A bobbin gripper hangs on two upright side plates, welded under a horizontal plate. Left alone, the pair would lean over when the load swings. This part ties them together at the front; 12 a year.

Datum: underside of the horizontal plate, on the centreline; x right as seen from the front, z up.

- The side plates are 5 mm steel, their inner faces at x = ±58. Their front edges run straight down to z = -125, then slope forward.
- Load: 440 N sideways at the bobbin's centre, 265 mm below the datum, each time the swing meets its stop.
- An air distributor, 32 mm square, sits on the front face with its middle at (-36, -34). It is held by two M4 screws at (-47, -45) and (-25, -23), with hoses at its left, right, bottom and front.

A flat plate in shear is the stiffest tie for its weight, so the part is a plain rectangle of S355, laser-cut and welded along its top and side edges.

It is 116 mm wide and fills the gap between the side plates. It is 120 mm high, which stops 5 mm short of where their front edges turn forward, so the whole joint stays straight.

The thickness is 5 mm, as for the plates it joins. Shear asks for far less: 440 N / (116 x 5 mm) is under 1 MPa. The thickness also gives the distributor's M4 screws seven turns of thread, so they are tapped straight into the plate and need no nuts behind it. These two holes are the only ones.

CAD program (OpenSCAD, mm):

```openscad
// Front web. Here y is up, from the same datum (the brief's z), and z runs from the plate's back face to its front face.

$fn = 96;
eps = 0.01;

SIDES = [-1, 1];
LOWER_Z = 1060;
SIDE_X = 58;
SIDE_T = 5;
WEB_H = 120;

MANIFOLD_X = -36;
MANIFOLD_Z = 1026;
MANIFOLD_SCREWS = [for (s = SIDES) [s * 11, s * 11]];
MANIFOLD_SCREW_D = 4;

difference() {
    translate([-SIDE_X, -WEB_H, 0])
        cube([2 * SIDE_X, WEB_H, SIDE_T]);

    translate([MANIFOLD_X, MANIFOLD_Z - LOWER_Z, -eps])
        for (spot = MANIFOLD_SCREWS)
            translate(spot)
                cylinder(d = MANIFOLD_SCREW_D, h = SIDE_T + 2 * eps);
}
```
